Water leaves a booster pump upward through a threaded port on its casing, a barrel of 1.5 mm stainless 304 sheet, 158 mm across, with a 30.5 mm hole in its crown. Taking the port's top face as datum, the crown lies 23 mm below; a plastic nipple with a G1 male thread 15 mm long screws in from above, stops on the face between 38.6 and 41.8 mm across, and seals on an O-ring inside that. During assembly a union nut with a 42.6 mm hole must drop down round the port, which holds clean water at 8 bar and is needed 20,000 times a year.

The sheet is too thin for a G1 thread, so the port is a separate piece, turned from 304 to weld to the casing.

The nipple needs a flat seat 41.8 mm wide, and the nut must pass with its 42.6 mm hole. That leaves 42 mm for the collar at the top. Below it the tube narrows to 37 mm, then flares to 42 again, which gives the weld a wider foot. The underside is milled to the barrel's 79 mm radius, so it sits on the crown all round.

The thread is 20 mm deep, so the nipple stops on the face and not at the bottom of the thread. Below it the bore is 30.5 mm, the same as the casing's hole.

Pressure lifts the nipple with 0.8 × π/4 × 38.6² = 940 N. On the 207 mm² left outside the thread that is only 4.5 MPa.

The model, in FreeCAD:

```python
"""Discharge stub. A G1 port, with a saddle that sits on the casing."""

import math
import FreeCAD as App
import Part
from FreeCAD import Vector

AXIS_H = 94
STUB_H = 196
G1 = 33.25
CASING_R = 79
SOCKET_D = 37
PORT_BORE = 30.5
SOCKET_L = 30
PORT_SEAT = 42
FLARE_R = 6
STUB_FLARE = AXIS_H + CASING_R - STUB_H + 5.5
STUB_COLLAR = [(PORT_SEAT / 2, -2), (SOCKET_D / 2, -5)]  # the flat seat of a G1 port


def port(flare, collar):
    """G1 port, its face on z = 0. The flared foot is turned on it, not drawn from the casing"""
    r, seat = SOCKET_D / 2, PORT_SEAT / 2

    # the flare runs out from the socket until it meets the seat diameter
    sweep = math.acos((r + FLARE_R - seat) / FLARE_R)
    start, middle, end = [
        Vector(r + FLARE_R - FLARE_R * math.cos(a), 0, flare - FLARE_R * math.sin(a))
        for a in (0, sweep / 2, sweep)
    ]
    corners = [
        (seat, -SOCKET_L),
        (PORT_BORE / 2, -SOCKET_L),
        (PORT_BORE / 2, -20),
        (G1 / 2, -20),
        (G1 / 2, 0),
        (seat, 0),
        *collar,
    ]
    sides = Part.makePolygon([end] + [Vector(x, 0, z) for x, z in corners] + [start])
    foot = Part.Arc(start, middle, end).toShape()
    section = Part.Face(Part.Wire(sides.Edges + [foot]))
    return section.revolve(Vector(0, 0, 0), Vector(0, 0, 1), 360)


stub = port(STUB_FLARE, STUB_COLLAR)

# drawn toward -X, so that the seam of the cylinder lies underneath, clear of the saddle
casing = Part.makeCylinder(CASING_R, 60, Vector(30, 0, AXIS_H - STUB_H), Vector(-1, 0, 0))

result = stub.cut(casing)
Part.show(result)
```
